- Anchors the lead outlet of a battery cartridge to its front wall. The leads may be tugged with 100 N outward. The harness is finished before it is fitted, from the front only.
- Datum, mm: x mid-width and z underside of the cartridge; the wall's outer face is y 0, and the wall is 1.2 thick.
- Wall: slots 7.2 wide, 3.2 high, centred at x 13.65 and 52.45 (z 13.95) and x 31.95 (z 56.45). M4 thread at x 5, z 50.3. Opening for the leads and the outlet's shank, x 23 to 49, z 20.5 to 44.5.
- Lead outlet: a keyed shank for a hole x 28 to 45.2, z 24.8 to 40.2, with corner radii of 0.8 on the left and 6 on the right. It needs a plate 1.2 thick.
- Neighbours on the wall: a handle foot up to x 1, z 44.5; vents from x 65; the lid's lip from z 65.
- 30,000 a year, dry indoor air.

Only the front is within reach, so the plate hooks itself in. Three tabs, 3.4 mm wide, enter the slots. The plate then slides 3 mm to the right, and a 2.6 mm hook on each tab overlaps the back of the wall by 2.25 mm. One M4 screw stops it sliding back.

The hooks and the screw share the 100 N. The weakest places are the tabs' narrow bends, which a pull test must prove.

The screw sits in an ear at the upper left, whose lower edge at z 45.1 passes just above the handle's foot. The upper tab starts in a notch, so it stays within the plate's height of z 58. The hole follows the keyed shank and keeps the outlet from turning.

It is galvanised DX51D, 1.21 mm, pierced and folded in a progressive die, then tumbled, because leads pass through it.

CAD program (FreeCAD, mm):

```python
"""Cable plate."""

from math import cos, radians, sin
import FreeCAD as App
import Part
from FreeCAD import Vector

T = 1.21  # 18 gauge; a bend has an inside radius of one thickness
MID = T / 2
PLATE_X, PLATE_Z, PLATE_R, EAR = (13.5, 62), (15.2, 58), 3, (-2, 45.1)
PLATE_SCREW, TOP_NOTCH = (5, 50.3), (30.3, 39.3, 55.2)
TABS = [(PLATE_X[0], PLATE_Z[0], -1), (52.3, PLATE_Z[0], -1), (31.8, TOP_NOTCH[2], 1)]  # left edge, root, down or up
TAB_W = 3.4
TAB_PLAY = 0.35
TAB_HOOK = (2.6, 3)
ELBOW_AT = (37.5, 32.5)
BUSH_X = (-9.5, 7.7)
BUSH_W = 15.4
BUSH_R = (0.8, 6)
PLATE_THREAD = 4


def corner_edges(shape):
    """Edges that run through the thickness of the plate."""
    return [e for e in shape.Edges if abs(e.CenterOfMass.y + MID) < 0.01]


def bent_tab(x, z, way, tip):
    """Sheet that rises from the plate at its root and folds back to the tip."""
    c, s = cos(radians(45)), sin(radians(45))

    def at(y, rise):
        return Vector(x, y, z + way * rise)

    outer = Part.Arc(at(-T, 0), at(T - 2 * T * c, 2 * T * s), at(T, 2 * T)).toShape()
    inner = Part.Arc(at(T, T), at(T - T * c, T * s), at(0, 0)).toShape()
    end = Part.makePolygon([at(T, 2 * T), at(tip, 2 * T), at(tip, T), at(T, T)])
    root = Part.makePolygon([at(0, 0), at(0, -2), at(-T, -2), at(-T, 0)])
    profile = Part.Wire([outer] + end.Edges + [inner] + root.Edges)
    return Part.Face(profile).extrude(Vector(TAB_W, 0, 0))


def bush_hole():
    """The plate's hole, which keeps the lead outlet from turning."""
    x, z = ELBOW_AT
    hole = Part.makeBox(BUSH_X[1] - BUSH_X[0], T, BUSH_W, Vector(x + BUSH_X[0], -T, z - BUSH_W / 2))
    hole = hole.makeFillet(BUSH_R[0], [e for e in corner_edges(hole) if e.CenterOfMass.x < x])
    return hole.makeFillet(BUSH_R[1], [e for e in corner_edges(hole) if e.CenterOfMass.x > x])


(x0, x1), (z0, z1), (n0, n1, nz) = PLATE_X, PLATE_Z, TOP_NOTCH
outline = [(x0, z0), (x1, z0), (x1, z1), (n1, z1), (n1, nz), (n0, nz), (n0, z1), (EAR[0], z1), EAR, (x0, EAR[1])]
points = [Vector(x, 0, z) for x, z in outline]
plate = Part.Face(Part.makePolygon(points + points[:1])).extrude(Vector(0, -T, 0))
plate = plate.makeChamfer(
    1.5,
    [e for e in corner_edges(plate) if abs(e.CenterOfMass.z - z1) < 0.01 and e.CenterOfMass.x < x1 - 0.01],
)
plate = plate.makeFillet(
    PLATE_R,
    [
        e
        for e in corner_edges(plate)
        if abs(e.CenterOfMass.x - x1) < 0.01 or abs(e.CenterOfMass.z - EAR[1]) < 0.01
    ],
)
screw_hole = Part.makeCylinder(
    (PLATE_THREAD + 0.5) / 2, T, Vector(PLATE_SCREW[0], 0, PLATE_SCREW[1]), Vector(0, -1, 0)
)
plate = plate.cut(screw_hole).cut(bush_hole())

# Three hooks pass through the wall and catch behind it
for x, z, way in TABS:
    level, tip = z + way * 3 * MID, T + TAB_PLAY + TAB_HOOK[1]
    hook = Part.makeBox(TAB_W + TAB_HOOK[0], TAB_HOOK[1], T, Vector(x, T + TAB_PLAY, level - MID))
    plate = plate.fuse(bent_tab(x, z, way, tip)).fuse(hook)

result = plate.removeSplitter()
Part.show(result)
```
